The lid closes the terminal box at the rear of a welding transformer, and must lift off without disturbing the power socket's inner wiring.

Datum: centre of the box's rim, y up.

- Rim: 122 × 161 mm outside, 14 mm corner radii, 14 mm wide, with a rubber gasket. M5 threads, 12 mm deep, at x ±54, y 50 and x ±38, y −73.5.
- Power socket: fixed to the transformer, 36 mm in diameter, at x 0, y −48. It ends 9 mm beyond the gasket. A ring nut, 44 mm across and 4 mm thick, seals it from outside and should use its full thread.
- A signal socket with an M16 × 1.5 stem and a 24 mm hexagon is carried by the lid, at a place to be chosen.
- Dripping water and spatter. 300 a year.

The power socket settles the thickness. It stands 9 mm proud and the ring nut takes 4 mm, so the lid is 5 mm. That also gives the signal socket more than three turns of its M16 × 1.5 thread, so it needs no nut behind.

The outline follows the rim, so the gasket is covered all round. The power socket passes through a 36.5 mm hole: a quarter of a millimetre each side lets the lid lift straight off, and the ring still covers the gap. The signal socket goes on the centre line at y 36, 84 mm from the power socket, which leaves room for both plugs.

The lid is cut by laser from aluminium 6061 plate. Both entries and the countersinks follow on the mill, and the four M5 heads lie flush.

CAD program (CadQuery, mm):

```python
"""Terminal lid."""

import cadquery as cq

TRANSFORMER_W = 122
TRANSFORMER_H = 161
TRANSFORMER_R = 14
LID_T = 5
LID_SCREWS = [(-54, 50), (54, 50), (-38, -73.5), (38, -73.5)]
ENTRY_Y = -48
SIGNAL_D = 16
SIGNAL_Y = 36
PRIMARY_D = 36

CLEAR = {3: 3.4, 4: 4.5, 5: 5.5, 6: 6.6, 8: 9, 10: 11, 16: 17.5}

lid = (
    cq.Workplane("XY")
    .box(TRANSFORMER_W, TRANSFORMER_H, LID_T, centered=(True, True, False))
    .edges("|Z")
    .fillet(TRANSFORMER_R)
)

# primary cable entry, chamfered at the mouth
lid = (
    lid.faces(">Z")
    .workplane(origin=(0, 0, LID_T))
    .pushPoints([(0, ENTRY_Y)])
    .hole(PRIMARY_D + 0.5)
    .faces(">Z")
    .edges(cq.selectors.RadiusNthSelector(-1))
    .chamfer(0.5)
)

# signal cable entry
lid = (
    lid.faces(">Z")
    .workplane(origin=(0, 0, LID_T))
    .pushPoints([(0, SIGNAL_Y)])
    .hole(SIGNAL_D)
)

# countersunk lid screws
lid = (
    lid.faces(">Z")
    .workplane(origin=(0, 0, LID_T))
    .pushPoints(LID_SCREWS)
    .cskHole(CLEAR[5], CLEAR[5] + 2 * 2.9, 90)
)

result = lid
```
